In a robot arm's joint this part holds the motor. Levels run from the housing's face, forward positive. The housing has a 76 mm bore, twelve M3 threads on an 84 mm circle and, between two of them, a hole for a 3 mm pin. A gear 90 mm in diameter is screwed on in front, over a plate that starts at +3, holds that pin and enters the bore round the motor. The stator (70 mm, 24 long) starts at -31. The rear bearing (25 x 37 x 7) has its front at -32 and must slide on a 1 mm spring washer. A 68 mm brake starts at -41.5, with three M3 screws on a 58 mm circle, one of them opposite the pin; a 4 mm lead passes on the same circle, 150 degrees anticlockwise from the pin as seen from the front. The joint's 107 N m crosses the screwed face. The motor's heat must get out. 60 a year.

Every seat shares one axis, so I turn a single cup from 6061, which also carries heat from the stator to the housing. The outside is 75.96 mm, to slip into the bore. Round the 70.04 mm stator bore that leaves a wall of 3 mm. The stator is bonded there against a shoulder.

The front flange is 90 mm wide and 3 thick. The gear's own screws pass through its twelve holes and clamp it: 107 N m at a 42 mm radius is 212 N a screw, taken by friction. The pin only sets the angle.

The floor is 9.5 mm thick, enough for the bearing, the washer and 1.5 mm of metal behind them. The seat is 37.02 mm, so the bearing can slide. The brake's threads go through the same floor. Behind it a rim 1.5 mm deep centres the brake, so its screws needn't.

CAD program (CadQuery, mm):

```python
"""Motor cup 20."""

import math
import cadquery as cq

CLEAR = {3: 3.4, 4: 4.5, 5: 5.5, 6: 6.6, 8: 9, 10: 11}
BEARINGS = {"6700": (10, 11.8, 15, 4), "6701": (12, 14.2, 18, 4), "6702": (15, 17.2, 21, 4), "6803": (17, 19.9, 26, 5), "6804": (20, 23.8, 32, 7), "6805": (25, 28.8, 37, 7),
            "6001": (12, 17.1, 28, 8), "6004": (20, 27, 42, 12), "6005": (25, 32, 47, 12)}  # bore, inner ring, outside, width
CUP_FLANGE = 3
BRAKE_PILOT = 1.5
WAVE_GAP = 1
PIN = 3
BEARING_TOP = 4
CLAMP_SUNK = 3
LEAD_ANGLE = 150
GLUE = 0.04
SLIP = 0.04
TIGHT = 0.02


class Size:
    """One size of joint. Levels run along its axis from the housing's face, positive toward the link."""

    def __init__(self, gear_d, gear_screws, stator, bearing, seal_d):
        self.gear_d = gear_d
        self.gear_screws = gear_screws
        self.stator = stator  # outside, bore, length
        self.seal_d = seal_d
        self.gear_bcd = gear_d - 6
        self.cup_d = stator[0] + 6
        self.brake_d = stator[0] - 2
        self.brake_bcd = stator[0] - 12
        self.bearing_d = BEARINGS[bearing][2]
        self.bearing_w = BEARINGS[bearing][3]
        self.front = BEARING_TOP - self.bearing_w  # rear face of the front bearing
        self.plate_end = self.front - CLAMP_SUNK  # rear face of the adapter plate
        self.rear = self.plate_end - stator[2] - 2  # front face of the rear bearing
        self.floor = self.rear - self.bearing_w - WAVE_GAP - 1.5


LARGE = Size(gear_d=90, gear_screws=12, stator=(70, 42, 24), bearing="6805", seal_d=32)


def polar(r, a):
    return (r * math.cos(math.radians(a)), r * math.sin(math.radians(a)))


def ring_of(d, n):
    """Points on a bolt circle, the first half a step from the x axis."""
    return [polar(d / 2, 180 / n + k * 360 / n) for k in range(n)]


def drill(places, d, z, depth):
    return cq.Workplane("XY", origin=(0, 0, z)).pushPoints(places).circle(d / 2).extrude(-depth)


def outline(profile):
    """(radius, z) corners of a half section given as (diameter, z) or (diameter, z, chamfer)."""
    points, out = [(p[0] / 2, p[1]) for p in profile], []
    for k, (p, given) in enumerate(zip(points, profile)):
        if len(given) < 3:
            out.append(p)
            continue
        for q in (points[k - 1], points[(k + 1) % len(points)]):
            f = given[2] / math.dist(p, q)
            out.append((p[0] + (q[0] - p[0]) * f, p[1] + (q[1] - p[1]) * f))
    return out


def turned(profile):
    """Revolves a half section about z."""
    return cq.Workplane("XZ").polyline(outline(profile)).close().revolve(360, (0, 0, 0), (0, 1, 0))


def cup_profile(s):
    """The rim centres the brake; the rear bearing slides in its seat, against the spring washer."""
    stator, rim, seat, bottom = s.stator[0] + GLUE, s.floor - BRAKE_PILOT, s.bearing_d + SLIP / 2, s.rear - s.bearing_w - WAVE_GAP
    return [(s.seal_d - 1.5, s.floor), (s.brake_d + SLIP, s.floor), (s.brake_d + SLIP, rim, 0.3), (s.cup_d - SLIP, rim, 0.8), (s.cup_d - SLIP, 0), (s.gear_d, 0, 0.3), (s.gear_d, CUP_FLANGE),
            (stator, CUP_FLANGE, 0.5), (stator, s.rear + 1), (stator - 4, s.rear + 1), (stator - 4, s.rear), (seat, s.rear, 0.4), (seat, bottom), (s.seal_d - 1.5, bottom)]


def make_motor_cup(s):
    brake_screws = ring_of(s.brake_bcd, 3)
    lead_hole = polar(s.brake_bcd / 2, LEAD_ANGLE)
    case_pin = (s.gear_bcd / 2, 0)
    return (
        turned(cup_profile(s))
        .cut(drill(ring_of(s.gear_bcd, s.gear_screws), CLEAR[3], CUP_FLANGE, CUP_FLANGE))
        .cut(drill(brake_screws, 3, s.rear, s.rear - s.floor))
        .cut(drill([lead_hole], 5.5, s.rear, s.rear - s.floor))
        .cut(drill([case_pin], PIN + TIGHT, CUP_FLANGE, CUP_FLANGE))
    )


result = make_motor_cup(LARGE)
```
